The top cover of a delivery robot closes its electronics bay, 200 a year. X is right and Y forward from the centre; heights are from the floor.

- Sides: inner faces at X ±225, with steel ledges 28 wide at height 1225 and M3 nuts at X ±209, Y 0 and ±200.
- End panels: inner faces at Y ±310, corner radius 47. Their top edges lie at 1230 and rise from X ±119 to 1276 at ±100, rounded 5 at the foot and 25 at the top; meet them flush.
- Inside: a computer reaches 1246 within X ±100, cables 1268.
- Screen: 320 long, 43 thick, leaning back 18 degrees from a lower edge at X -123, height 1231. Its stand, 62 wide, reaches X -33, and has ears 92 wide on the screen's back. The cover must come off with the screen in place.
- Stop button: 16 mm, at X -142, Y 195, slapped with up to 150 N. Start button: 30 mm, at X -146, Y -278.

The slap sets the thickness. The button sits 55 mm in from the ledge, so 150 N gives 8.3 N m. Taking 100 mm of width, 5 mm ABS sees about 20 MPa; 3 mm would see 55, more than ABS bears.

The end panels' outline gives the section: flat sides and a raised spine 46 high. The spine's underside lies at 1271, above the computer and cables. Such a section needs only parallel bends, so the sheet is bent hot over a form, without a mould. Its outline, window and holes are cut after bending, since four hot bends would shift them by more than the 0.3 gaps and the screws allow.

The window is cut round the screen, its stand and the stand's ears as they pass when the cover is lifted 4 mm and drawn off along the screen's lean. Six countersunk M3 screws hold the edges on the ledges and lie flush for wiping. The outline is 0.3 smaller than its surround on every side.

The model, in CadQuery:

```python
"""Deck."""

import math
import cadquery as cq

CORE_W, CORE_R = 456, 50  # rim and end panels
CORE_L = 626  # length
SKIN_T = 3
GAP = 0.3
DECK_Z = 1230
DECK_T = 5  # it spans the head bay and takes a blow on the stop button
SPINE_FOOT, SPINE_TOP, SPINE_H, SPINE_R, SPINE_ROOT_R = 119, 100, 46, 25, 5
SCREEN_T = 43
SCREEN_LEAN = 18
SCREEN_FOOT = (-123, 1231)
SCREEN_L = 320  # 13.3 inch display
STAND_BACK = -33
STAND_W = 62
STAND_T = 2
STAND_EAR = (46, 48)
STOP_AT, BUTTON_AT, STOP_HOLE, BUTTON_HOLE = (-142, 195), (-146, -278), 16, 30
DECK_SCREW_Y = (-200, 0, 200)
DECK_LIFT = 4
DECK_NUT_X = 209
CLEAR = {3: 3.4, 4: 4.5, 5: 5.5, 6: 6.6, 8: 9}
COUNTERSINK = {3: 6.8, 6: 13.5}
HALF_W, HALF_L = CORE_W / 2, CORE_L / 2
INNER_X, INNER_Y = HALF_W - SKIN_T, HALF_L - SKIN_T
LEAN = math.radians(SCREEN_LEAN)


def screen_back_x(z):
    return SCREEN_FOOT[0] + SCREEN_T / math.cos(LEAN) + (z - SCREEN_FOOT[1]) * math.tan(LEAN)


DECK_NUTS = [(side * DECK_NUT_X, y) for side in (1, -1) for y in DECK_SCREW_Y]


def deck_blank():
    shift = DECK_T * math.tan(math.atan2(SPINE_H, SPINE_FOOT - SPINE_TOP) / 2)
    upper = [(HALF_W, DECK_Z), (SPINE_FOOT, DECK_Z), (SPINE_TOP, DECK_Z + SPINE_H)]
    lower = [
        (HALF_W, DECK_Z - DECK_T),
        (SPINE_FOOT - shift, DECK_Z - DECK_T),
        (SPINE_TOP - shift, DECK_Z + SPINE_H - DECK_T),
    ]
    section = [*upper, *[(-x, z) for x, z in upper[::-1]], *[(-x, z) for x, z in lower], *lower[::-1]]
    sheet = cq.Workplane("XZ").polyline(section).close().extrude(HALF_L, both=True)
    for (x, z), radius in (
        (upper[1], SPINE_ROOT_R),
        (lower[1], SPINE_ROOT_R + DECK_T),
        (upper[2], SPINE_R),
        (lower[2], SPINE_R - DECK_T),
    ):
        bend = cq.selectors.BoxSelector((-x - 1, -1, z - 1), (x + 1, 1, z + 1))
        sheet = sheet.edges("|Y").edges(bend).fillet(radius)

    outline = (
        cq.Sketch()
        .rect(2 * (INNER_X - GAP), 2 * (INNER_Y - GAP))
        .vertices()
        .fillet(CORE_R - SKIN_T - GAP)
        .reset()
        .push([STOP_AT])
        .circle(STOP_HOLE / 2 + 0.2, mode="s")
        .reset()
        .push([BUTTON_AT])
        .circle(BUTTON_HOLE / 2 + 0.2, mode="s")
        .reset()
    )
    return sheet.intersect(cq.Workplane("XY").placeSketch(outline).extrude(DECK_Z + 2 * SPINE_H))


def deck_window():
    """Round the screen, the stand's ears with their screws, and the stand; it passes them when the deck is lifted."""
    left, back = SCREEN_FOOT[0] - 2, screen_back_x(DECK_Z + SPINE_H + DECK_LIFT)
    window = cq.Workplane("XY")
    for right, length in ((back, SCREEN_L), (back + STAND_T + 3, 2 * STAND_EAR[0]), (STAND_BACK, STAND_W)):
        width = right + 1.5 - left
        window = window.union(
            cq.Workplane("XY")
            .center(left + width / 2, 0)
            .rect(width, length + 4)
            .extrude(DECK_Z + 2 * SPINE_H)
            .edges("|Z")
            .fillet(5.5)
        )
    return window


result = (
    deck_blank()
    .cut(deck_window())
    .copyWorkplane(cq.Workplane("XY", origin=(0, 0, DECK_Z)))
    .pushPoints(DECK_NUTS)  # flush black screws free it for service
    .cskHole(CLEAR[3], COUNTERSINK[3], 90, depth=2 * DECK_T)
)
```
